- Closes the gear end of a small servo, mounts it, and holds the upper shaft bearing and two pin ends.
- Datum, mm: output axis; Z from the servo's base, X toward the motor.
- Middle case: seam Z 27.5, outline 40.2×19.8 about X 10.2, lips 0.92 inside it.
- Case screws, 2 mm: X −7.8 and 28.2, Y ±7.8, tips at Z 33.2.
- Mounting face Z 27.5; 4.6 holes on 49×10 about X 10.2, open to the ends.
- Bush 6×9×3, top Z 39.1, up to 78 N sideways. Shaft 5.96 through it; spline from Z 40.3.
- Pins, 1.5: tops Z 37.2, X 11.5 and 20.5.
- Output gear: 17.35 diameter to Z 31.5. Its lug, 50° wide, radius 7.1, Z 31.5 to 35.95, points away from the motor; stop it at ±95° against 1 N m.
- Third gear: X 11.5, 14.64 diameter, rim to Z 35.7, hub to 34.9. Second: X 20.5, to Z 35.7.
- Film label, 10.2×15.2×0.1, long side across: glued on top about X 18.2.
- Yearly need: 200,000.

This cover sets the upper end of three shaft lines, so bush seat and pin sockets belong in one rigid moulding. It is injection moulded in PA6-GF30, parted at the seam and cored from below.

The walls are 0.9 mm, which leaves about 0.3 mm beside the output gear. The roof follows the gears: low at the motor end, raised in a hood over the shaft and the middle gears. The bush presses into an 8.95 mm seat, lengthened by a short collar. The pin sockets are 1.49 mm, with 0.2 mm of room over the pins, so that the cover closes on its seam. Their bosses leave 0.15 mm of end play over the gears.

Two ribs, 2.2 mm thick, hang from the roof at 60° either side of the motor's direction and catch the lug at ±95°. The tabs are 2.6 mm thick, each braced by one rib to the end wall. The case screws form their threads in 1.7 mm pilot holes.

The model, in CadQuery:

```python
"""Top cover."""

import cadquery as cq
from math import radians, sqrt, tan

DRAFT = 0.5
SLOPE = tan(radians(DRAFT))
LEAD_IN, EDGE_R, INNER_R = 0.3, 0.2, 0.35
SEAT_PLAY, END_PLAY, FACE_GAP = 0.2, 0.15, 0.3
PRESS = 0.05
CASE_L, CASE_W, CASE_R = 40.6, 20.2, 0.9
CABLE_END = -CASE_W / 2
CASE_X = CABLE_END + CASE_L / 2
SCREW_L, SCREW_W = 36, 15.6
SCREWS = [(CASE_X + i * SCREW_L / 2, j * SCREW_W / 2) for i in (-1, 1) for j in (-1, 1)]
PILOT_HOLE = 1.7
LOWER_SEAM = 6.2
UPPER_SEAM = 27.5
SHOULDER_Z, LEDGE_Z, HOOD_Z, PAD_Z, SPLINE_Z = 35.5, 35.9, 38, 38.4, 44
LEDGE_INSET = 0.5
HOOD_D, HOOD_W, HOOD_END, HOOD_TAPER, HOOD_BLEND = 20.3, 18.4, 24.8, 7, 4  # at its foot, 1 below the shoulder
PAD_FROM, RECESS, RECESS_X, RECESS_DEPTH, BUMP_D = 12, (10.7, 15.8), 18.2, 0.3, 4
SWELL_D, SWELL_H = 14.6, 0.4
STEPS = [(13.3, 39.6), (10.8, 40.2)]  # diameter and top of the rings round the shaft
SHAFT_HOLE = 6.6
TAB_L, TAB_W, TAB_T, TAB_R = 54.6, 18.6, 2.6, 1
MOUNT_L, MOUNT_W, MOUNT_D, MOUNT_SLOT = 49, 10, 4.6, 2.7  # standard servo mounting pattern
RIB_T, RIB_H, RIB_L, RIB_R = 0.9, 1.3, 6.4, 0.35
COVER_WALL, COVER_ROOF, COVER_COLUMN = 0.9, 1.2, 1.9
GEAR_ROOM = (17.2, 15.8, 23.5)  # diameter, width and end of the room under the hood
DECK_Z = 22.7
MESHES = [
    dict(module=0.3, pinion=10, wheel=50, face=1),
    dict(module=0.3, pinion=12, wheel=48, face=2),
    dict(module=0.4, pinion=10, wheel=35, face=3.9),
    dict(module=0.5, pinion=13, wheel=33, face=4.7),
]
MIDDLE_X = MESHES[3]["module"] * (MESHES[3]["pinion"] + MESHES[3]["wheel"]) / 2
MOTOR_X = MIDDLE_X + MESHES[0]["module"] * (MESHES[0]["pinion"] + MESHES[0]["wheel"]) / 2
GEAR1_Z = DECK_Z + 0.5
GEAR2_Z = GEAR1_Z + MESHES[0]["face"] + FACE_GAP
GEAR3_Z = GEAR2_Z + MESHES[1]["face"] + FACE_GAP
GEARS_TOP = GEAR3_Z + MESHES[3]["face"] + FACE_GAP + MESHES[2]["face"]
HUB_SUNK = 0.8
PIN_D = 1.5
PIN_TOP = 37.2
PIN_BOSS_D = 3.6
COVER_BOSS_D = 3.2
COVER_SOCKET = PIN_D - 0.01
BUSH_D = 9
BUSH_TOP = 39.1
COLLAR = (11.2, 0.5)
TRAVEL = 95  # each way from the centre, of which the controller uses 90
LUG_ANGLE = 50
STOP_T, STOP_FROM, STOP_TO, STOP_Z = 2.2, 4.9, 12, 33.9  # lug and stops bear 1 N m from a hand on the horn


def level(z, x=0, y=0):
    return cq.Workplane("XY", origin=(x, y, z))


def inset_at(z):
    """How far the drafted outside of the case has drawn in above the lower seam."""
    return (z - LOWER_SEAM) * SLOPE


SEAM_INSET = inset_at(UPPER_SEAM)


def rounded(length, width, corner):
    return cq.Sketch().rect(length, width).vertices().fillet(corner)


def drafted(outline, z, height, x=0, angle=DRAFT):
    """The outline extruded up (or down, if height is negative), drawing in by the draft angle."""
    plane = cq.Plane((x, 0, z), (1, 0, 0), (0, 0, height))
    return cq.Workplane(plane).placeSketch(outline).extrude(abs(height), taper=angle)


def drafted_disc(d, z, height, x=0, angle=2):
    """A round boss going up (or down, if height is negative), drawing in by the draft angle."""
    top = d / 2 - abs(height) * tan(radians(angle))
    cone = cq.Solid.makeCone(d / 2, top, abs(height), cq.Vector(x, 0, z), cq.Vector(0, 0, height))
    return cq.Workplane(obj=cone)


def bore(d, mouth, floor, x=0, y=0):
    """A hole along Z with a lead-in chamfer at its mouth."""
    points = [(0, mouth), (d / 2 + LEAD_IN, mouth), (d / 2, mouth + LEAD_IN), (d / 2, floor), (0, floor)]
    return cq.Workplane("XZ").polyline(points).close().revolve(360, (0, 0, 0), (0, 1, 0)).translate((x, y, 0))


def case_block(z, height, inset, corner=CASE_R, angle=DRAFT):
    return drafted(rounded(CASE_L - 2 * inset, CASE_W - 2 * inset, corner), z, height, CASE_X, angle)


def room_block(z, height, inset, column):
    """The case's inside less a round-cornered column at each of the four screws."""
    room = drafted(cq.Sketch().rect(CASE_L - 2 * inset, CASE_W - 2 * inset), z, height, CASE_X)
    # The columns are widest at the roof
    growth = height * SLOPE
    side = 4 * column + 2 * growth
    columns = (
        cq.Sketch()
        .rarray(SCREW_L + 2 * column, SCREW_W + 2 * column, 2, 2)
        .rect(side, side)
        .reset()
        .vertices()
        .fillet(column + growth)
    )
    return room.cut(drafted(columns, z + height, -height, CASE_X))


def hood_block(z, height, width, end, angle, start):
    """The straight part of a hood, from x = start to its end."""
    block = drafted(rounded(end, width, 0.9), z, height, end / 2, angle)
    return block.intersect(level(z, start).box(end, 2 * width, height, centered=(False, True, False)))


def hood_body(z, height, d, width, end, angle):
    """Round at the output gear, straight over the middle gears."""
    # Centres of the blends between the round and the straight part
    y = width / 2 + HOOD_BLEND
    x = sqrt((d / 2 + HOOD_BLEND) ** 2 - y**2)
    neck = level(z).polyline([(0, 0), (x, -y), (x, y)]).close().extrude(height)
    front = drafted_disc(d, z, height, angle=angle).cut(neck)
    for side in (-1, 1):
        blend = cq.Solid.makeCone(
            HOOD_BLEND, HOOD_BLEND + height * tan(radians(angle)), height, cq.Vector(x, side * y, z)
        )
        neck = neck.cut(cq.Workplane(obj=blend))
    return hood_block(z, height, width, end, angle, x).union(neck).union(front)


def top_cover_skin():
    """The top cover's outside, as one solid."""
    foot = SHOULDER_Z - 1
    pad = (
        hood_block(foot, PAD_Z - foot, HOOD_W, HOOD_END, HOOD_TAPER, PAD_FROM)
        .union(level(foot, MIDDLE_X).circle(BUMP_D / 2).extrude(PAD_Z - foot))
        .faces(">Z").edges().fillet(EDGE_R)
    )
    hood = (
        hood_body(foot, HOOD_Z - foot, HOOD_D, HOOD_W, HOOD_END, HOOD_TAPER)
        .faces(">Z").edges().fillet(EDGE_R)
        .union(pad)
        .intersect(case_block(UPPER_SEAM, SPLINE_Z - UPPER_SEAM, SEAM_INSET))
    )

    # Mounting tabs with their open holes
    tabs = drafted(rounded(TAB_L, TAB_W, TAB_R), UPPER_SEAM, TAB_T, CASE_X, 1).faces(">Z").edges().fillet(EDGE_R)
    slots = level(UPPER_SEAM, CASE_X).rarray(TAB_L, MOUNT_W, 2, 2).rect(TAB_L - MOUNT_L, MOUNT_SLOT).extrude(TAB_T)
    holes = (
        level(UPPER_SEAM, CASE_X)
        .rarray(MOUNT_L, MOUNT_W, 2, 2)
        .circle(MOUNT_D / 2)
        .extrude(TAB_T)
        .union(slots)
        .edges("|Z")
        .filter(lambda e: MOUNT_L / 2 + 0.1 < abs(e.Center().x - CASE_X) < TAB_L / 2)
        .fillet(INNER_R)
    )
    tabs = tabs.cut(holes)

    # One round-crested rib on each tab
    root = CASE_L / 2 - inset_at(SHOULDER_Z) - 0.1
    ribs = (
        cq.Workplane("XZ", origin=(CASE_X, 0, UPPER_SEAM + TAB_T))
        .polyline([
            (-root - RIB_L, -1), (root + RIB_L, -1), (root + RIB_L, 0),
            (root, RIB_H), (-root, RIB_H), (-root - RIB_L, 0),
        ])
        .close()
        .extrude(RIB_T / 2, both=True)
        .edges("not |Y")
        .filter(lambda e: e.Center().z > UPPER_SEAM + TAB_T)
        .fillet(RIB_R)
    )

    # Walls, shoulder and ledge
    skin = case_block(UPPER_SEAM, SHOULDER_Z - UPPER_SEAM, SEAM_INSET).faces(">Z").edges().fillet(EDGE_R)
    ledge = case_block(SHOULDER_Z, LEDGE_Z - SHOULDER_Z, inset_at(SHOULDER_Z) + LEDGE_INSET, 0.5, 3)
    skin = skin.union(ledge).faces(">Z").edges().fillet(EDGE_R)
    # Low swell over gear 2, gear hood, label pad and its recess
    skin = skin.union(drafted_disc(SWELL_D, LEDGE_Z, SWELL_H, MOTOR_X, 50).faces(">Z").edges().fillet(1))
    skin = skin.union(hood)
    skin = skin.cut(drafted(rounded(*RECESS, 0.3), PAD_Z, -RECESS_DEPTH, RECESS_X, 0))
    skin = skin.newObject(skin.faces(">Z").val().innerWires()[0].Edges()).fillet(EDGE_R)
    # Stepped boss round the shaft
    foot = HOOD_Z
    for d, top in STEPS:
        skin = skin.union(drafted_disc(d, foot, top - foot))
        ring = skin.edges("%CIRCLE").filter(
            lambda e: abs(e.Center().z - foot) < 0.01 and abs(e.radius() - d / 2) < 0.01
        )
        skin = skin.newObject([*skin.faces(">Z").edges().vals(), *ring.vals()]).fillet(EDGE_R)
        foot = top
    return skin.union(tabs).union(ribs)


low_roof, high_roof = LEDGE_Z - COVER_ROOF, HOOD_Z - COVER_ROOF
skin = top_cover_skin()

# Gear room
room = room_block(UPPER_SEAM, low_roof - UPPER_SEAM, SEAM_INSET + COVER_WALL, COVER_COLUMN)
cover = skin.cut(room.faces(">Z").edges().fillet(INNER_R))
gear_room = hood_body(low_roof, high_roof - low_roof, *GEAR_ROOM, 2)
cover = cover.cut(gear_room.faces(">Z").edges().fillet(INNER_R))

# Sockets of the two gear pins
for x, d, gear_top in ((MIDDLE_X, PIN_BOSS_D, GEARS_TOP - HUB_SUNK), (MOTOR_X, COVER_BOSS_D, GEARS_TOP)):
    cover = cover.union(drafted_disc(d, high_roof, gear_top + END_PLAY - high_roof, x))
    cover = cover.cut(bore(COVER_SOCKET, gear_top + END_PLAY, PIN_TOP + SEAT_PLAY, x))

# Two ribs that the output gear's lug meets at the ends of its travel
for side in (-1, 1):
    stop = (
        drafted(cq.Sketch().rect(STOP_TO - STOP_FROM, STOP_T), high_roof, STOP_Z - high_roof, angle=1)
        .translate(((STOP_FROM + STOP_TO) / 2, -side * STOP_T / 2, 0))
        .rotate((0, 0, 0), (0, 0, 1), side * (180 - TRAVEL - LUG_ANGLE / 2))
    )
    cover = cover.union(stop.intersect(skin))

# Press seat of the bush, and the shaft hole
cover = cover.union(drafted_disc(COLLAR[0], high_roof, -COLLAR[1]))
cover = cover.cut(bore(BUSH_D - PRESS, high_roof - COLLAR[1], BUSH_TOP))
cover = cover.cut(level(BUSH_TOP).circle(SHAFT_HOLE / 2).extrude(SPLINE_Z - BUSH_TOP))

# Pilot holes of the case screws
for x, y in SCREWS:
    cover = cover.cut(bore(PILOT_HOLE, UPPER_SEAM, low_roof, x, y))

result = cover
```
